- Closes a steering servo's gears, bolts it to the chassis and stops its output at ±100°. Stall torque 0.37 N m.
- Datum: output axis; z = 0 at the middle case's rim, 40.4 x 20 mm, centred at y = -10.
- Rim tongues, 1.0 high, lie 1.0 to 1.8 mm inside the outer face: sides 20.6 long at y = -14.2; ends 1.6 long at x = ±4.2.
- Chassis: M3 screws, 48 x 10 mm, same centre.
- Screws 2 mm from below at x = ±7.6, y = 7.7 and -27.7, reaching z = 7.4.
- Bush 9.08 x 2.5, lower face z = 10.0, 42 N radial.
- Pins 1.5: y = -11.3, top z = 11.2; y = -20.5, top 11.4, its gear reaching 9.8.
- Output wheel: radius 8.63 to z = 5.8. Its tab, toward +y at mid-travel: 2.6 wide, radius 6.9, z = 5.8 to 9.3.
- Gear at y = -11.3: radius 7.42, z = 6.1 to 9.7; its 10.6 mm recess opens upward, hub at 7.7.
- Name panel at least 14 x 9 mm on top.
- Yearly: 100,000.

One ABS moulding does the closing, mounting and stopping. A single core forms the bush seat and both pin holes, so the upper bearings stay in line with one another.

The ears are 2.4 mm thick, each with a 1.0 mm rib. Their 4.5 mm holes sit on 48.5 x 9.3 mm; an M3 screw on the 48 x 10 pattern is then 0.43 mm off centre with 0.75 mm of room.

Inside, 1.05 mm walls clear the output wheel by about 0.3 mm. The first pin's boss reaches down into the gear's recess and takes the pin's last 3.3 mm, close to the load. Two cored wedges meet the tab: 64 N at stall on about 2.3 x 3.0 mm is 9 MPa, and both legs of each wedge run into the side wall. Rebates with 0.05 mm of play take the rim's tongues. On the deck, a frame 0.2 mm high surrounds a 16.4 x 11.8 mm seat for the name panel.

CAD program (build123d, mm):

```python
"""Top case."""

import math
from collections import namedtuple
from build123d import *

DRAFT = 0.5
SLOPE = math.tan(math.radians(DRAFT))
LEAD_IN = 0.3
WIDTH, LENGTH, CORNER_R = 20.0, 40.4, 0.7
OUTPUT_TO_END = 10.2
MID_Y = OUTPUT_TO_END - LENGTH / 2
COVER_H, MIDDLE_H = 5.7, 20.6
SEAM_Z = COVER_H + MIDDLE_H
WALL = 1.2
INSIDE_R = 0.5
SCREW_GRID = (15.2, 35.4)
SCREW_PILOT_D = 1.6
SCREW_PILOT_L = 8.0
TONGUE_H, TONGUE_T, TONGUE_PLAY = 1.0, 0.8, 0.05
SIDE_TONGUE_Y, SIDE_TONGUE_L, END_TONGUE_X, END_TONGUE_L = -14.2, 20.6, 4.2, 1.6  # clear of the wheels
Mesh = namedtuple("Mesh", "module pinion wheel centres shift addendum backlash")
MESH_2 = Mesh(0.3, 10, 50, 9.2, 0.4, 0.95, (0, 0.05))
MESH_4 = Mesh(0.6, 10, 27, 11.3, 0.35, 0.9, (0.03, 0))
CENTRE_Y = -MESH_4.centres
OUTER_Y = CENTRE_Y - MESH_2.centres
PIN_D, CENTRE_PIN_L, OUTER_PIN_L = 1.5, 16.5, 12
END_FLOAT = 0.2
WHEEL_GAP = 0.3
TRAVEL = 100  # each way to the hard stops
SHOULDER, LEDGE_H, LEDGE_W = 9.5, 0.4, 0.45
ROOF, ROOF_W, ROOF_END_Y, BOSS_D, BLEND_R = 12.0, 17.6, -24.6, 19.7, 3.0
RING_D, RING_TOP, STEP_D, STEP_TOP = 13.0, 13.2, 11.2, 13.5
ARC_D, ARC_TOP = 12.4, 11.4
FRAME_L, FRAME_W, FRAME_H = 13.0, 0.6, 0.2
PAD_D, PAD_H = 5.4, 0.2
EDGE_R, FINE_R, COVE_R = 0.3, 0.15, 0.45
EAR_SPAN, EAR_Z, EAR_T, EAR_R = 55.8, 0.5, 2.4, 2.2
MOUNT_GRID, MOUNT_D, MOUNT_SLOT = (9.3, 48.5), 4.5, 2.5  # they take M3 screws on the standard 48 x 10 servo pattern
RIB_L, RIB_H = 6.9, 2.1
RIB_T = 1.0  # a thinner rib would not fill
CHAMBER_WALL, TOP_POST_R, SHAFT_HOLE_D = 1.05, 1.85, 6.5
SEAT_Z, OUTER_BOSS_D, CENTRE_BOSS_D, PIN_END_PLAY = 10.0, 3.6, 4.2, 0.1  # underside of the bosses of the bush and the outer pin
LUG_R, LUG_Z, LUG_NOSE, LUG_ROOT, LUG_T, LUG_NOSE_L = 4.6, 6.3, 2.2, 6.2, 1.2, 2.2
RIM_T = 1.8
THRUST_TOP = 17.8
CENTRE_PIN_Z = 15.3
OUTER_PIN_Z = 20.0
POCKET_PLAY = 0.1
GEAR_1_FACE = 1.6
GEAR_1_RECESS_H = 0.6
GEAR_2_FACE = 1.7
GEAR_3_WEB = 1.4
GEAR_3_HUB_H = 0.2
WHEEL_FACE, PINION_OVER = 5.2, 0.1  # the output wheel, and by how much gear 3's pinion begins below it
GEAR_1_H = GEAR_1_FACE + GEAR_2_FACE + 2 * WHEEL_GAP
GEAR_3_PINION = PINION_OVER + WHEEL_FACE + WHEEL_GAP
GEAR_3_H = GEAR_3_PINION + GEAR_3_WEB + GEAR_3_HUB_H
GEAR_1_Z = COVER_H + THRUST_TOP - GEAR_1_RECESS_H
GEAR_3_Z = GEAR_1_Z + GEAR_1_H
TAB_W = 2.6
BUSH_SEAT_D = 9.0
BUSH_L = 2.5
SCREW_SPOTS = [(sx * SCREW_GRID[0] / 2, MID_Y + sy * SCREW_GRID[1] / 2) for sx in (-1, 1) for sy in (-1, 1)]


def level(z):
    return Plane.XY.offset(z)


def edges_at(part, z):
    return part.edges().filter_by(lambda e: abs(e.bounding_box().min.Z - z) < 1e-3 and abs(e.bounding_box().max.Z - z) < 1e-3)


def disc(z, d, *spots):
    with BuildSketch(level(z)) as sketch:
        with Locations(*(spots or [(0, 0)])):
            Circle(d / 2)
    return sketch.sketch


def plan(z, inset=0.0, corner=CORNER_R):
    """The case's outline, drawn in by inset."""
    with BuildSketch(level(z)) as sketch:
        with Locations((0, MID_Y)):
            RectangleRounded(WIDTH - 2 * inset, LENGTH - 2 * inset, corner)
    return sketch.sketch


def corners(z, radius):
    """The four corners of the case, each reaching radius past its screw."""
    with BuildSketch(level(z)) as sketch:
        with Locations((0, MID_Y)):
            with GridLocations(WIDTH, LENGTH, 2, 2):
                RectangleRounded(WIDTH - SCREW_GRID[0] + 2 * radius, LENGTH - SCREW_GRID[1] + 2 * radius, radius)
    return sketch.sketch


def room(z, inset, post_r):
    """The inside of the case between its four screw posts."""
    with BuildSketch() as sketch:
        add(plan(0, inset))
        add(corners(0, post_r), mode=Mode.SUBTRACT)
        fillet(sketch.vertices().group_by(Axis.X)[0] + sketch.vertices().group_by(Axis.X)[-1]
               + sketch.vertices().group_by(Axis.Y)[0] + sketch.vertices().group_by(Axis.Y)[-1], INSIDE_R)
    return level(z) * sketch.sketch


def pocket(sketch, depth):
    """A drafted hollow with a rounded floor; a negative depth goes down."""
    z = sketch.vertices()[0].Z
    with BuildPart() as part:
        extrude(sketch, amount=abs(depth), dir=(0, 0, 1))
        draft(part.faces().sort_by(Axis.Z)[1:-1], level(z), DRAFT)
        fillet(edges_at(part, z + abs(depth)), EDGE_R)
        if depth < 0:
            mirror(about=level(z), mode=Mode.REPLACE)
    return part.part


def seam_tongues(play):
    """The six straight tongues of the upper seam; with play, their rebates."""
    with BuildSketch() as sketch:
        with Locations((0, SIDE_TONGUE_Y)):
            with GridLocations(WIDTH - 2 * RIM_T + TONGUE_T, 0, 2, 1):
                Rectangle(TONGUE_T + 2 * play, SIDE_TONGUE_L + 2 * play)
        with Locations((0, MID_Y)):
            with GridLocations(2 * END_TONGUE_X, LENGTH - 2 * RIM_T + TONGUE_T, 2, 2):
                Rectangle(END_TONGUE_L + 2 * play, TONGUE_T + 2 * play)
    return sketch.sketch


def lead_in(z, d, way, *spots, size=LEAD_IN):
    """Cones that chamfer the mouths of holes at height z; way is +1 where the hole runs upward from its mouth."""
    with BuildPart() as cones:
        extrude(disc(z, d + 2 * size, *spots), amount=way * size, taper=45)
    return cones.part


def roof_plan(z, inset=0.0):
    """The round output boss and the deck that runs from it to the label seat."""
    with BuildSketch(level(z)) as sketch:
        Circle(BOSS_D / 2 - inset)
        Rectangle(ROOF_W - 2 * inset, -ROOF_END_Y - inset, align=(Align.CENTER, Align.MAX))
        fillet(sketch.vertices().filter_by_position(Axis.Y, -BOSS_D / 2, -1), BLEND_R)
        fillet(sketch.vertices().group_by(Axis.Y)[0], EDGE_R + 0.1)
    return sketch.sketch


def ear_plan(z):
    with BuildSketch(level(z)) as sketch:
        with Locations((0, MID_Y)):
            RectangleRounded(WIDTH, EAR_SPAN, EAR_R)
            with GridLocations(*MOUNT_GRID, 2, 2):
                Circle(MOUNT_D / 2, mode=Mode.SUBTRACT)
            with GridLocations(MOUNT_GRID[0], EAR_SPAN, 2, 2):
                Rectangle(MOUNT_SLOT, EAR_SPAN - MOUNT_GRID[1], mode=Mode.SUBTRACT)
    return sketch.sketch


def arc_step():
    """The low round step beyond the label seat, with the cove that runs round the foot of the deck."""
    with BuildPart() as part:
        extrude(plan(SHOULDER - LEDGE_H, WALL / 2), amount=LEDGE_H)
        with BuildSketch(level(SHOULDER)):
            Rectangle(ROOF_W - 0.1, -ROOF_END_Y - 0.05, align=(Align.CENTER, Align.MAX))
            with Locations((0, OUTER_Y)):
                Circle(ARC_D / 2)
        extrude(amount=ARC_TOP - SHOULDER)
        fillet(edges_at(part, ARC_TOP), EDGE_R)
        fillet(edges_at(part, SHOULDER).filter_by(lambda e: abs(e.center().X) < ROOF_W / 2 and ROOF_END_Y - ARC_D / 4 < e.center().Y < 1), COVE_R)
    return part.part


def stop_lugs():
    """The two cored wedges that the output gear's tab meets; each leans on the roof and on a side wall."""
    with BuildPart() as part:
        with BuildSketch(level(ROOF)):
            with Locations(Rot(0, 0, -TRAVEL) * Pos(TAB_W / 2, LUG_R)):
                reach = WIDTH / 2 + CHAMBER_WALL - LUG_R  # both legs run into the wall
                Polygon((0, 0), (LUG_NOSE, 0), (LUG_ROOT, reach), (0, reach), align=None)
                spread = (LUG_ROOT - LUG_NOSE) * LUG_NOSE_L / reach
                Polygon((LUG_T, LUG_NOSE_L), (LUG_NOSE + spread - LUG_T, LUG_NOSE_L), (LUG_ROOT - LUG_T, reach), (LUG_T, reach), align=None, mode=Mode.SUBTRACT)
        extrude(amount=LUG_Z - ROOF, taper=DRAFT)
        mirror(about=Plane.YZ)
    return part.part


ledge, ear_top, ceiling = SHOULDER - LEDGE_H, EAR_Z + EAR_T, ROOF - WALL
centre_seat_z = GEAR_3_Z + GEAR_3_H + END_FLOAT - SEAM_Z
with BuildPart() as part:
    # Body, stepped shoulder and ears
    extrude(plan(0), amount=EAR_Z)
    extrude(plan(EAR_Z), amount=ledge - EAR_Z, taper=DRAFT)
    extrude(plan(ledge, LEDGE_W, CORNER_R - EDGE_R), amount=LEDGE_H)
    fillet(edges_at(part, SHOULDER), FINE_R)
    extrude(ear_plan(EAR_Z), amount=EAR_T, taper=DRAFT)
    for side in (-1, 1):
        with BuildSketch(Plane.YZ):
            with Locations((MID_Y + side * (LENGTH / 2 - EAR_T * SLOPE), ear_top)):
                Rectangle(2 * EDGE_R, 2 * EDGE_R)
                with Locations((side * EDGE_R, EDGE_R)):
                    Circle(1.05 * EDGE_R, mode=Mode.SUBTRACT)
        extrude(amount=WIDTH / 2 - CORNER_R, both=True)
        with BuildSketch(Plane.XZ.offset(-MID_Y - side * (LENGTH / 2 - LEDGE_W))):
            with Locations((0, ear_top + RIB_H - EAR_T / 2 + FINE_R / 2)):
                SlotOverall(EAR_T - FINE_R, RIB_T, rotation=90)
        extrude(amount=math.hypot(RIB_L, RIB_H + 0.05), dir=(0, side * RIB_L, -RIB_H - 0.05))
    # Deck with its round boss, the arc over gear 2, and the framed label seat
    extrude(roof_plan(ledge), amount=ROOF + FRAME_H - ledge, taper=DRAFT)
    with Locations((0, ROOF_END_Y + FRAME_L, ROOF)):
        Box(LENGTH, LENGTH, 2 * FRAME_H, align=(Align.CENTER, Align.MIN, Align.MIN), mode=Mode.SUBTRACT)
    fillet(edges_at(part, ROOF + FRAME_H).filter_by(lambda e: e.center().Y < ROOF_END_Y + FRAME_L - 0.1), FINE_R)
    fillet(edges_at(part, ROOF).filter_by(lambda e: e.center().Y > ROOF_END_Y + FRAME_L + 0.1), FINE_R)
    with BuildSketch(level(ROOF)):
        with Locations((0, ROOF_END_Y + FRAME_L / 2)):
            RectangleRounded(ROOF_W - 2 * FRAME_W, FRAME_L - 2 * FRAME_W, EDGE_R)
    extrude(amount=FRAME_H, mode=Mode.SUBTRACT)
    with BuildSketch(level(ROOF)):
        with Locations((0, ROOF_END_Y + FRAME_L)):
            Circle(PAD_D / 2)
            Rectangle(PAD_D, PAD_D, align=(Align.CENTER, Align.MAX), mode=Mode.SUBTRACT)
    extrude(amount=PAD_H)
    add(arc_step())
    # Stepped ring round the output
    extrude(disc(ROOF, RING_D), amount=RING_TOP - ROOF, taper=DRAFT)
    fillet(edges_at(part, RING_TOP), EDGE_R)
    extrude(disc(RING_TOP, STEP_D), amount=STEP_TOP - RING_TOP)
    fillet(edges_at(part, STEP_TOP), FINE_R)
    # Gear chamber round the stop lugs, and the rebates of the seam
    chamber = pocket(room(0, CHAMBER_WALL, TOP_POST_R), SHOULDER - WALL) + pocket(roof_plan(LUG_Z - WALL, CHAMBER_WALL), ceiling - LUG_Z + WALL)
    add(chamber - stop_lugs(), mode=Mode.SUBTRACT)
    extrude(disc(SHOULDER - WALL, ARC_D - 2 * WALL, (0, OUTER_Y)), amount=ARC_TOP - SHOULDER, taper=DRAFT, mode=Mode.SUBTRACT)
    extrude(seam_tongues(TONGUE_PLAY), amount=TONGUE_H + POCKET_PLAY, mode=Mode.SUBTRACT)
    # Seats of the bush and the two pins; the centre pin's boss reaches down into gear 3
    extrude(disc(ceiling, BUSH_SEAT_D + 2 * WALL), amount=SEAT_Z - ceiling, taper=DRAFT)
    extrude(disc(SEAT_Z, BUSH_SEAT_D), amount=BUSH_L, mode=Mode.SUBTRACT)
    extrude(disc(SEAT_Z, SHAFT_HOLE_D), amount=STEP_TOP - SEAT_Z, mode=Mode.SUBTRACT)
    add(lead_in(SEAT_Z, BUSH_SEAT_D, 1), mode=Mode.SUBTRACT)
    for y, boss_d, mouth, pin_top in ((CENTRE_Y, CENTRE_BOSS_D, centre_seat_z, CENTRE_PIN_Z + CENTRE_PIN_L), (OUTER_Y, OUTER_BOSS_D, SEAT_Z, OUTER_PIN_Z + OUTER_PIN_L)):
        extrude(disc(ceiling, boss_d, (0, y)), amount=mouth - ceiling, taper=DRAFT)
        fillet(edges_at(part, ceiling).filter_by(lambda e: e.is_closed and abs(e.arc_center.Y - y) < LEAD_IN), INSIDE_R)
        extrude(disc(mouth, PIN_D, (0, y)), amount=pin_top + PIN_END_PLAY - MIDDLE_H - mouth, mode=Mode.SUBTRACT)
        add(lead_in(mouth, PIN_D, 1, (0, y)), mode=Mode.SUBTRACT)
    # Pilot holes of the case screws
    extrude(disc(0, SCREW_PILOT_D, *SCREW_SPOTS), amount=SCREW_PILOT_L, taper=DRAFT, mode=Mode.SUBTRACT)
    add(lead_in(0, SCREW_PILOT_D, 1, *SCREW_SPOTS), mode=Mode.SUBTRACT)

result = part.part
```
